This wall closes the rear of a sweeper's lift-off hood, from z = 623 up, and carries the controls. Positions are (x, z) in mm: x left from the centreline, z up from the ground.

The hood's inner face runs from (±314, 623) to (±312, 710), (±244, 795) and a crown at 807. Seal against it. In front stands a flat steel wall, ±236 wide and up to z = 728, with M5 nuts at (±224, 655) and (±224, 716). Other M5 screws pass at (±150, 716) and (±297, 692).

A filter comes out through that wall, and a pad reaching ±200 and z = 705 must seal on the steel. 22 mm devices sit at (±120, 770) and (±190, 770), a 50 mm loudspeaker at (272, 655), a 63.5 × 1.2 exhaust pipe ends behind (-274, 656), and a 22 × 11 gutter passes at (0, 747).

Expect a 100 N push on a button, sun and rain. 200 a year.

A flat wall full of openings suits a CNC router, and ASA stands sun and rain. It must not go on a laser, which melts its edges and drives hydrogen cyanide out of it. I take 4 mm sheet; a 4 mm cutter enters every hole and corner. A 100 N push at z = 770 acts 42 mm above the steel wall's edge; over a 150 mm width that gives 4,200 / 400 = 10.5 MPa, well within ASA's strength.

The outline stays 3 mm inside the hood, which leaves room for a squeezed sponge strip. The filter opening reaches ±201 and z = 706, 1 mm clear of the pad, so the pad seals on steel and not on plastic. It runs out through the lower edge.

The M5 screws get 6.6 mm holes, to take up the frame's welding tolerance, and the devices 22.3 mm. The exhaust leaves by four slots 11 mm high with 4 mm bars between them. Their 2,230 mm² is three quarters of the pipe's bore. Nineteen 5 mm holes let the loudspeaker through.

CAD program (build123d, mm):

```python
"""Tail panel."""

import math
from functools import cache
from build123d import *

UP = (0, 0, 1)
LEFT = (1, 0, 0)
REAR = (0, 1, 0)
SIDES = {"Left": 1, "Right": -1}
CUT = Mode.SUBTRACT
CLEAR = {3: 3.4, 4: 4.5, 5: 5.5, 6: 6.6, 8: 9}  # clearance holes, ISO 273 medium
SHEET = 3
PLAY = 0.3
HALF_W = 315
LENGTH = 1060
NOSE_R = 115
PANEL_T = 4
SEAM_LOW = 340
SEAM_HIGH = 619
LIGHT_H = 8
HOOD_WALL, CREASE_R = 3, 8
HOOD_DRAFT, HOOD_FLARE = 1.2, 0.45  # the side band leans in off its tool and widens to meet the rising seam
FAN_Y, FAN_Z, DOME_FIRST, DOME_STEP = 560, 200, 8, 13
DOME = [  # radius, crown 200 off centre, x of the shoulder, drop of the facet to the side band, blend of the shoulder
    (570, 0, 206, -24, 30),
    (593, 2, 209, 17, 30),
    (622, 5, 215, 44, 28),
    (618, 6, 220, 73, 20),
    (595, 6, 224, 88, 13),
    (576, 5, 230, 86, 10),
    (577, 4, 236, 87, 7),
    (599, 4, 239, 89, 6),
    (649, 4, 239, 90, 5),
    (742, 6, 242, 100, 5),
    (897, 8, 248, 124, 5),
]
GUTTER = (22, 11)
GUTTER_Z = 747
TAIL_GAP = 3
UPPER_DECK_Z = 618
GASKET_W = 14
DOOR_HALF = 187
DOOR_TOP = 692
PIPE_START = (-95, 740, 656)
PIPE_X = -274
TAIL_PARTS = {"stop": (-120, 770), "key": (120, 770), "speaker": (272, 655), "socket": (190, 770), "release": (-190, 770)}  # x, z


def at(x, y, z, up=UP, along=None):
    """A place with its z along up."""
    return Plane((x, y, z), x_dir=along or (REAR if up[0] else LEFT), z_dir=up).location


def ring(count, d, z, up=UP, first=0):
    """Places on a bolt circle about z."""
    return [Rot(Z=first + 360 * k / count) * at(d / 2, 0, z, up) for k in range(count)]


def outline(points):
    """A flat face; a third number rounds that corner."""
    corners = [Vector(*p[:2]) for p in points]
    turning = sum(a.cross(b).Z for a, b in zip(corners, corners[1:] + corners[:1]))
    face = Face(Wire.make_polygon(corners if turning > 0 else corners[::-1]))
    for corner, p in zip(corners, points):
        if p[2:] and p[2]:
            face = face.fillet_2d(p[2], [face.vertices().sort_by_distance(corner)[0]])
    return face


def both_sides(points):
    """The outline of which points are the half at positive x."""
    return outline([*points, *((-p[0], *p[1:]) for p in points[::-1])])


def panel(u0, u1, v0, v1, r=0):
    return outline([(u0, v0, r), (u1, v0, r), (u1, v1, r), (u0, v1, r)])


def oblong(w, h, r, u=0, v=0):
    return panel(u - w / 2, u + w / 2, v - h / 2, v + h / 2, r)


def prism(axis, face, start, end, mode=Mode.ADD):
    """Extrudes a face, drawn in the two other coordinates, from start to end along x, y or z."""
    plane, way = {"x": (Plane.YZ.offset(start), LEFT), "y": (Plane.XZ.offset(-start), REAR), "z": (Plane.XY.offset(start), UP)}[axis]
    extrude(plane * face, amount=abs(end - start), dir=Vector(way) * math.copysign(1, end - start), mode=mode)


def holes(seats, d, depth=12, start=0):
    """A hole under each seat, from start below it."""
    with Locations(*(seat * Pos(Z=-start) for seat in seats)):
        Cylinder(d / 2, depth, align=(Align.CENTER, Align.CENTER, Align.MAX), mode=CUT)


def tan(degrees):
    return math.tan(math.radians(degrees))


TAIL_SEATS = [at(x, LENGTH, z, REAR) for x in (-224, 224) for z in (655, 716)]  # the tail panel stays on the frame, with its plugs
DOOR_SEATS = [at(x, LENGTH + SHEET, 716, REAR) for x in (-150, 150)]
HOOD_SEATS = [at(s * 297, LENGTH, 692, REAR) for s in SIDES.values()]


@cache
def dome_bends():
    """Second differences of a natural spline through the dome's rows."""
    bends = [[0] * 5 for _ in DOME]
    for _ in range(30):
        for i in range(1, len(DOME) - 1):
            bends[i] = [(6 * (a - 2 * b + c) - p - q) / 4 for a, b, c, p, q in zip(*DOME[i - 1:i + 2], bends[i - 1], bends[i + 1])]
    return bends


def dome_point(angle, x):
    """A crowned deck that blends into the shoulder facet, which is full at the nose and hollow along the back."""
    i, t = divmod((angle - DOME_FIRST) / DOME_STEP, 1)
    i, s = int(i), 1 - t
    r, crown, shoulder, drop, blend = (s * a + t * b + ((s**3 - s) * p + (t**3 - t) * q) / 6 for a, b, p, q in zip(*DOME[i:i + 2], *dome_bends()[i:i + 2]))
    facet = sum(blend * math.log1p(math.exp((side * x - shoulder) / blend)) for side in (1, -1)) / (HALF_W - shoulder)
    hollow = 0.3 * math.tanh((angle - 40) / 18)
    r -= crown * (x / 200) ** 2 + drop * facet * (1 + hollow * (1 - facet))
    return Vector(x, FAN_Y - r * math.cos(math.radians(angle)), FAN_Z + r * math.sin(math.radians(angle)))


def dome(inset):
    def point(angle, x):
        normal = (dome_point(angle, x + 0.1) - dome_point(angle, x - 0.1)).cross(dome_point(angle + 0.01, x) - dome_point(angle - 0.01, x))
        return dome_point(angle, x) - normal.normalized() * inset

    half = [50, 100, 140, 170, 190, 205, 217, 228, 238, 248, 260, 275, 300, 330]
    across = [*(-x for x in half[::-1]), 0, *half]
    return Shell.make_loft([Wire([Edge.make_spline([point(angle, x) for x in across], parameters=across)]) for angle in range(9, 138, 4)]).face()


@cache
def hood_body(inset):
    """The dome on its drafted side band; set in by a wall it is the room inside, and runs on past the open ends."""
    floor, rear = SEAM_LOW - 30 - 3 * inset, LENGTH + 6 * inset
    edge = inset + (floor - SEAM_LOW - 15) * tan(HOOD_DRAFT)
    wide = HALF_W - edge - NOSE_R * tan(HOOD_FLARE)
    plan = both_sides([(wide, edge, NOSE_R - edge), (wide + (rear + 20) * tan(HOOD_FLARE), rear + 20)])
    band = Solid.extrude_taper(Pos(Z=floor) * plan, (0, 0, 830 - floor), HOOD_DRAFT).split(Plane.XZ.offset(-rear), keep=Keep.TOP)
    body = min(band.split(dome(inset), keep=Keep.BOTH), key=lambda half: half.center().Z)
    top = max(body.faces().filter_by(GeomType.BSPLINE), key=lambda face: face.area)
    return body.fillet(CREASE_R - inset, [edge for edge in top.edges() if edge.center().Y < LENGTH - 1])


def tail_outline(gap):
    """The room inside the hood at its rear edge, less a gap."""
    section = Plane.XZ.offset(PANEL_T / 2 - LENGTH)
    return section.to_local_coords((hood_body(HOOD_WALL + gap) & section * panel(-400, 400, SEAM_HIGH + LIGHT_H / 2, 900)).face())


def door_opening(grow):
    """Seen from behind; it is open to the deck."""
    return panel(-DOOR_HALF - grow, DOOR_HALF + grow, UPPER_DECK_Z - 20, DOOR_TOP + grow, 3)


def gutter_section(grow):
    return oblong(GUTTER[0] + 2 * grow, GUTTER[1] + 2 * grow, 3 + grow, 0, GUTTER_Z)


def point(place):
    return [round(v, 3) for v in place.position]


with BuildPart() as tail:
    prism("y", tail_outline(TAIL_GAP), LENGTH - PANEL_T, LENGTH)
    prism("y", door_opening(GASKET_W), LENGTH - PANEL_T, LENGTH, CUT)
    holes([*TAIL_SEATS, *DOOR_SEATS, *HOOD_SEATS], CLEAR[6])
    holes([at(x, LENGTH, z, REAR) for name, (x, z) in TAIL_PARTS.items() if name != "speaker"], 22.3)  # IEC 60947-5-1 panel holes
    speaker = at(TAIL_PARTS["speaker"][0], LENGTH, TAIL_PARTS["speaker"][1], REAR)
    holes([speaker, *(speaker * seat for seat in ring(6, 20, 0) + ring(12, 38, 0))], 5)
    for rise, wide in ((-22.5, 44), (-7.5, 60), (7.5, 60), (22.5, 44)):  # exhaust grille
        prism("y", oblong(wide, 11, 4, PIPE_X, PIPE_START[2] + rise), LENGTH - 10, LENGTH, CUT)
    prism("y", gutter_section(PLAY), LENGTH - 10, LENGTH, CUT)

result = tail.part
```
